- Joins a robot's forearm to the output of its roll-joint reducer. Axial datum: the output's face, forward positive; angles from one datum radius, anticlockwise seen from the forearm.
- Output: 97 mm across; twelve M5 on 72 mm from 15°; 6 mm dowel hole at radius 36, 0°. A faster hollow shaft, 44 mm across, stands 1 mm proud. Grease must stay in.
- Forearm neck: face at +14 mm, 145 mm across, bore 90 mm; six M8 on 124 mm from 30°; 6 mm dowel at radius 60, 120°.
- Cable tube, 30 mm, with three M4 on 44 mm.
- Behind: fixed parts end at −3 mm, but at −9 mm in a ring groove from 115 to 149 mm across. In this groove a fixed stop, 19.4 mm wide, ends at −2.5 mm; it stands at 180° when the joint is at zero. The flange must strike this stop at radius 66 mm, 1° past a range of 167° each way.
- A gauge block, 32 mm wide, needs a flat 72 mm from the axis, at 180°, with two M4 threads at +6 mm: one 10 mm toward 270°, the other 1 mm toward 90°.
- Tilt 580 N m, torque 203 N m. 300 a year.

Nearly every feature is round, so I turn the flange from 6061-T6 bar and drill it afterwards. It carries 580 N m of tilt: the worst M5 sees 4 × 580 / (12 × 0.072) = 2.7 kN.

The disc is 148 mm across, 1.5 mm more than the neck all round, and 15.5 mm thick. A recess 1.5 mm deep centres it on the output, and a 3 mm spigot enters the neck. Its back ends at −1.5 mm, which leaves 1.5 mm to the fixed parts and 1 mm to the stop. A 47 mm relief clears the fast shaft, and an O-ring groove outside it holds the grease at the output's face. Grease can also creep along the cable tube through the 30 mm bore, so the tube's head must be laid in flange sealant.

The M5 heads lie in counterbores, so the neck's side stays free. The M8 threads go right through, which offers up to 15.5 mm of hold in aluminium.

An 8 mm steel pin is pressed in at radius 66 to meet the stop. At full torque it takes 203 / 0.066 = 3.1 kN, or 61 MPa in shear. The rim gets one milled flat for the gauge block.

CAD program (build123d, mm):

```python
"""J4 flange, for the roll joint. x runs forward, and the output's face lies at x = 205; angles run from +y toward +z."""

import math
from typing import NamedTuple
from build123d import *

CENTRE = (0, 0)
LEAD = 0.6  # lead-in chamfer of seats and spigots
PLAY = 0.03  # a pilot is so much under its bore
SEAT = 0.02  # a press seat is so much under its ring or pin
DOWEL_L = {4: 10, 6: 16, 8: 20}  # ISO 2338
PITCH = {3: 0.5, 4: 0.7, 5: 0.8, 6: 1, 8: 1.25, 10: 1.5, 12: 1.75, 16: 2}
CLEAR = {3: 3.4, 4: 4.5, 5: 5.5, 6: 6.6, 8: 9, 10: 11, 12: 13.5, 16: 18}
SPOT = {3: 6.5, 4: 8, 5: 10, 6: 11, 8: 15, 10: 18, 12: 20, 16: 32}  # counterbores
POINT = 140
JIG_POINT = 118
GLANDS = {2: (3, 1.5), 1.5: (2.2, 1.1)}  # width and depth of a face groove, by cord: 25 % squeeze, 70 % full
PLANES = {"X": Plane.YZ, "Y": Plane.XZ, "Z": Plane.XY}
CUT = Mode.SUBTRACT
Z = Vector(0, 0, 1)


def spot(axis, level, u, v):
    return Vector({"X": (level, u, v), "Y": (u, level, v), "Z": (u, v, level)}[axis])


def sign(x):
    return 1 if x > 0 else -1


def polar(r, angle, centre=CENTRE):
    return centre[0] + r * math.cos(math.radians(angle)), centre[1] + r * math.sin(math.radians(angle))


def ring(pcd, count, start=0, centre=CENTRE):
    return [polar(pcd / 2, start + k * 360 / count, centre) for k in range(count)]


def circle(d, centre=CENTRE):
    """An outline is a list of circles (u, v, r) with a band laid round them anticlockwise; a negative r is a hollow."""
    return [(*centre, d / 2)]


def rounded(points, radius=0):
    """The outline of a polygon; a third number at a corner is its own radius."""
    if sum(p[0] * q[1] - q[0] * p[1] for p, q in zip(points, points[1:] + points[:1])) < 0:
        points = points[::-1]
    out = []
    for p, q, s in zip(points[-1:] + points[:-1], points, points[1:] + points[:1]):
        a, b = Vector(q[0] - p[0], q[1] - p[1]).normalized(), Vector(s[0] - q[0], s[1] - q[1]).normalized()
        turn = math.atan2(a.cross(b).Z, a.dot(b))
        r = q[2] if len(q) > 2 else radius
        inward = (b - a).normalized() * (r / math.cos(turn / 2))
        out.append((q[0] + inward.X, q[1] + inward.Y, r * sign(turn)))
    return out


def oblong(u0, u1, v0, v1, radius):
    return rounded([(u0, v0), (u1, v0), (u1, v1), (u0, v1)], radius)


def grown(outline, by):
    return [(u, v, r + by) for u, v, r in outline]


def arcs(outline):
    """Each circle of an outline with the directions of the band's normal where it arrives and leaves."""
    if len(outline) == 1:
        return [(*outline[0], 0, 180), (*outline[0], 180, 360)]
    normal = [math.degrees(math.atan2(q[1] - p[1], q[0] - p[0]) - math.acos((p[2] - q[2]) / math.dist(p[:2], q[:2]))) for p, q in zip(outline, outline[1:] + outline[:1])]
    return [(u, v, r, a, a + (b - a) % 360 - 360 * (r < 0)) for (u, v, r), a, b in zip(outline, normal[-1:] + normal[:-1], normal)]


def band(outline, place):
    """The outline as a wire; place(u, v) gives its points."""
    if len(outline) == 1:
        u, v, r = outline[0]
        across, up = place(u + 1, v) - place(u, v), place(u, v + 1) - place(u, v)
        return Wire([Edge.make_circle(r, Plane(place(u, v), across, across.cross(up)))])
    bends = [[place(*polar(r, t, (u, v))) for t in (a, (a + b) / 2, b)] for u, v, r, a, b in arcs(outline)]
    edges = []
    for bend, following in zip(bends, bends[1:] + bends[:1]):
        if (bend[0] - bend[2]).length > 1e-6:
            edges.append(Edge.make_three_point_arc(*bend))
        edges.append(Edge.make_line(bend[2], following[0]))
    return Wire(edges)


def sketch(axis, level, outline):
    return Face(band(outline, lambda u, v: spot(axis, level, u, v)))


def slab(axis, outline, a, b, mode=Mode.ADD):
    """A straight extrusion from level a to level b."""
    return add(Solid.extrude(sketch(axis, a, outline), spot(axis, b - a, 0, 0)), mode=mode)


def turned(axis, profile, centre=CENTRE, mode=Mode.ADD):
    """A revolve of (diameter, level) corners; a third number rounds the corner."""
    section = band(rounded([(p[0] / 2, *p[1:]) for p in profile]), lambda r, level: spot(axis, level, centre[0] + r, centre[1]))
    return add(Solid.revolve(Face(section), 360, Axis(spot(axis, 0, *centre), spot(axis, 1, 0, 0))), mode=mode)


def swept(axis, outline, profile, mode=Mode.ADD):
    """A body with a shaped wall: profile lists (inset from the outline, level, corner radius) from one flat end to the other."""
    if len(outline) == 1:
        u, v, r = outline[0]
        return turned(axis, [(0, profile[0][1]), *[(2 * (r - p[0]), *p[1:]) for p in profile], (0, profile[-1][1])], (u, v), mode)
    far = 4000
    section = rounded([(-far, profile[0][1]), *[(-p[0], *p[1:]) for p in profile], (-far, profile[-1][1])])
    ends = [[e for e in band(section, lambda out, level: spot(axis, level, *polar(r + out, t, (u, v)))).edges() if (e @ 0.5 - spot(axis, 0, u, v)).cross(spot(axis, 1, 0, 0)).length < far / 4]
            for u, v, r, a, b in arcs(outline) for t in (a, b)]
    bends, faces, normal = arcs(outline), [], PLANES[axis].z_dir
    for k, (u, v, r, a, b) in enumerate(bends):
        nu, nv, nr = bends[(k + 1) % len(bends)][:3]
        run = spot(axis, 0, *polar(nr, b, (nu, nv))) - spot(axis, 0, *polar(r, b, (u, v)))
        faces += [Face.revolve(e, abs(b - a), Axis(spot(axis, 0, u, v), normal * sign(b - a))) for e in ends[2 * k]]
        faces += [Face.extrude(e, run) for e in ends[2 * k + 1]]
    rim = [polar(r, t, (u, v)) for u, v, r, a, b in arcs(section) for t in (a, b)]
    for level in (profile[0][1], profile[-1][1]):
        faces.append(sketch(axis, level, grown(outline, max(out for out, h in rim if abs(h - level) < 1e-6))))
    return add(Solid(Shell(faces)).fix(), mode=mode)


class Pocket(NamedTuple):
    """A machined face or seat: all inside the outline is cut away from top to floor. With lead, its mouth at top is chamfered; an island stays."""
    axis: str
    outline: list
    top: float
    floor: float
    lead: float = 0
    island: list = None

    def solids(self):
        way = sign(self.top - self.floor)
        with BuildPart(mode=Mode.PRIVATE) as room:
            if self.lead:
                swept(self.axis, self.outline, [(0, self.floor), (0, self.top - way * self.lead), (-self.lead - 0.1, self.top + way * 0.1)])
            else:
                slab(self.axis, self.outline, self.floor, self.top)
            if self.island:
                slab(self.axis, self.island, self.floor, self.top + way, CUT)
        return room.solids()


class Holes(NamedTuple):
    """Holes from the level mouth to the level end. fit: "drill", "ream" or "tap" (d is the thread); head: a counterbore (diameter, its top), whose floor is the mouth; sink: a countersink's diameter."""
    axis: str
    spots: list
    mouth: float
    end: float
    d: float
    fit: str = "drill"
    blind: bool = False
    head: tuple = None
    sink: float = 0
    pitch: float = 0
    point: float = POINT

    def core(self):
        size = self.d - {"tap": self.pitch or PITCH.get(self.d), "ream": 0.2, "drill": 0}[self.fit]
        return size if self.fit == "drill" else round(size, 1) if size < 13 else size // 0.25 * 0.25

    def run_out(self):
        """How far the drill goes on at its full diameter; in a jig the reamer follows it all the way."""
        return {"tap": 2 * (self.pitch or PITCH.get(self.d, 1)), "ream": 0.6 * (self.point != JIG_POINT), "drill": 0}[self.fit] if self.blind else 0

    def solids(self):
        way = sign(self.end - self.mouth)
        top = [(0, self.head[1]), (self.head[0], self.head[1]), (self.head[0], self.mouth), (self.d, self.mouth)] if self.head else [(0, self.mouth), (self.d, self.mouth)]
        if self.sink:
            top[-1:] = [(self.sink, self.mouth), (self.d, self.mouth + way * (self.sink - self.d) / 2)]
        foot, tip = self.end + way * self.run_out(), way * self.core() / 2 / math.tan(math.radians(self.point / 2))
        step = [(self.core(), self.end), (self.core(), foot)] if self.run_out() else []
        with BuildPart(mode=Mode.PRIVATE) as hole:
            turned(self.axis, [*top, (self.d, self.end), *step, (0, foot + tip * self.blind)])
        return [hole.solid().moved(Location(spot(self.axis, 0, *s))) for s in self.spots]

    def places(self, level=None):
        """Where screws stand that go in at the mouth, or at another level."""
        out = spot(self.axis, sign(self.mouth - self.end), 0, 0)
        return [Location(Plane(spot(self.axis, self.mouth if level is None else level, *s), z_dir=out)) for s in self.spots]

    def threads(self, male=False):
        return [{"male": male, "d": self.d, "pitch": self.pitch or PITCH[self.d], "from": spot(self.axis, self.mouth, *s), "to": spot(self.axis, self.end, *s)} for s in self.spots]


def tapped(axis, spots, size, mouth, end, blind=True, **more):
    return Holes(axis, spots, mouth, end, size, "tap", blind, **more)


def bolted(axis, spots, size, seat, end, top=None):
    """Clearance holes for screws whose heads bear on the level seat; with top, in a counterbore from there."""
    return Holes(axis, spots, seat, end, CLEAR[size], head=None if top is None else (SPOT[size], top))


def dowelled(axis, spots, d, mouth, way, under=0):
    """Blind holes for half of a dowel pin; with under, it is pressed in."""
    return Holes(axis, spots, mouth, mouth + way * (DOWEL_L[d] / 2 + 0.5), d - under, "ream", True)


class ORing(NamedTuple):
    bore: float
    cord: float = 2

    def groove(self, axis, face, way, centre=CENTRE):
        """In a face that looks along way."""
        (width, depth), middle = GLANDS[self.cord], self.bore + self.cord
        return Pocket(axis, circle(middle + width, centre), face, face - way * depth, island=circle(middle - width, centre))


J4_OUT_RING = ORing(54)


def machine(*features, at=Pos()):
    for feature in features:
        add([at * solid for solid in feature.solids()], mode=CUT)


J4_FACE = 205
J4_FLANGE_D = 148
NECK_X0 = 219
NECK_RIBS = 6
PIN_D8 = 8
J4_PCD = 132
J4_SHAFT = 44
J4_OUT_D = 97
J4_OUT_PCD = 72
J4_TUBE = 30
NECK_PILOT = 90


class Round(NamedTuple):
    """A turned piece: its outside and its bore as (diameter, level) corners, both with rising levels."""
    axis: str
    outside: list
    inside: list = None

    def part(self):
        inside = self.inside or [(0, self.outside[0][1]), (0, self.outside[-1][1])]
        with BuildPart(mode=Mode.PRIVATE) as piece:
            turned(self.axis, self.outside + inside[::-1])
        return piece.part


def steps(start, *runs, lead=LEAD, bore=False):
    """Corners from the level start through runs of (diameter, end level), with a chamfer at both ends and on each step's edge; a low step is a ramp."""
    out, inward = [], -2 * lead * (-1 if bore else 1)
    for k, (d, end) in enumerate(runs):
        proud = lambda i: not 0 <= i < len(runs) or (runs[i][0] > d + 3 * lead if bore else runs[i][0] < d - 3 * lead)
        ramp = lambda i: 2 * lead * ((runs[i][0] > d) == bore)
        out += [(d + inward, start), (d, start + lead)] if proud(k - 1) else [(d, start + ramp(k - 1))]
        out += [(d, end - lead), (d + inward, end)] if proud(k + 1) else [(d, end - ramp(k + 1))]
        start = end
    return out


J4_FLANGE_X0 = J4_FACE - 1.5
J4_FLANGE_X1 = NECK_X0 + 3
J4_TUBE_X1 = NECK_X0 + 13
J4_TUBE_PCD = 44
J4_FLANGE = Round("X", steps(J4_FLANGE_X0, (J4_FLANGE_D, NECK_X0), (NECK_PILOT - PLAY, J4_FLANGE_X1)), steps(J4_FLANGE_X0, (J4_OUT_D + PLAY, J4_FACE), (J4_SHAFT + 3, J4_FACE + 2), (J4_TUBE, J4_FLANGE_X1), lead=0.5, bore=True))
J4_FLANGE_GROOVE = J4_OUT_RING.groove("X", J4_FACE, -1)
J4_FLANGE_BOLTS = bolted("X", ring(J4_OUT_PCD, 12, 15), 5, J4_FACE + 9.5, J4_FACE, J4_FLANGE_X1)
J4_NECK_TAPS = tapped("X", ring(124, NECK_RIBS, 30), 8, NECK_X0, J4_FLANGE_X0, False)
J4_TUBE_BOLTS = bolted("X", ring(J4_TUBE_PCD, 3, 30), 4, J4_TUBE_X1, J4_FLANGE_X1)
J4_TUBE_TAPS = tapped("X", J4_TUBE_BOLTS.spots, 4, J4_FLANGE_X1, J4_FLANGE_X1 - 8)
J4_OUT_DOWEL = dowelled("X", [(J4_OUT_PCD / 2, 0)], 6, J4_FACE, 1, SEAT)
J4_NECK_DOWEL = Holes("X", [polar(60, 120)], NECK_X0, J4_FLANGE_X0, 6 - SEAT, "ream")
J4_STOP_DOWEL = Holes("X", [(J4_PCD / 2, 0)], NECK_X0, J4_FLANGE_X0, PIN_D8 - SEAT, "ream")  # it stands out behind, and meets the stop block 1 degree past the range
J4_FLAT_Y = -72
J4_FLAT = Pocket("Y", oblong(J4_FLANGE_X0 - 2, NECK_X0 + 2, -20, 20, 0), -J4_FLANGE_D / 2, J4_FLAT_Y)
ZERO_BLOCK_TAPS = tapped("Y", [(J4_FACE + 6, z) for z in (-10, 1)], 4, J4_FLAT_Y, J4_FLAT_Y + 9.5)


def level(frame, z, flip=False):
    return frame * Pos(0, 0, z) * Rot(180 * flip, 0, 0)


def way(frame, direction=Z):
    return (frame * Pos(direction)).position - frame.position


with BuildPart() as flange:
    add(J4_FLANGE.part())
    machine(J4_FLANGE_GROOVE, J4_FLANGE_BOLTS, J4_NECK_TAPS, J4_TUBE_TAPS, J4_OUT_DOWEL, J4_NECK_DOWEL, J4_STOP_DOWEL, J4_FLAT, ZERO_BLOCK_TAPS)

result = flange.part
```
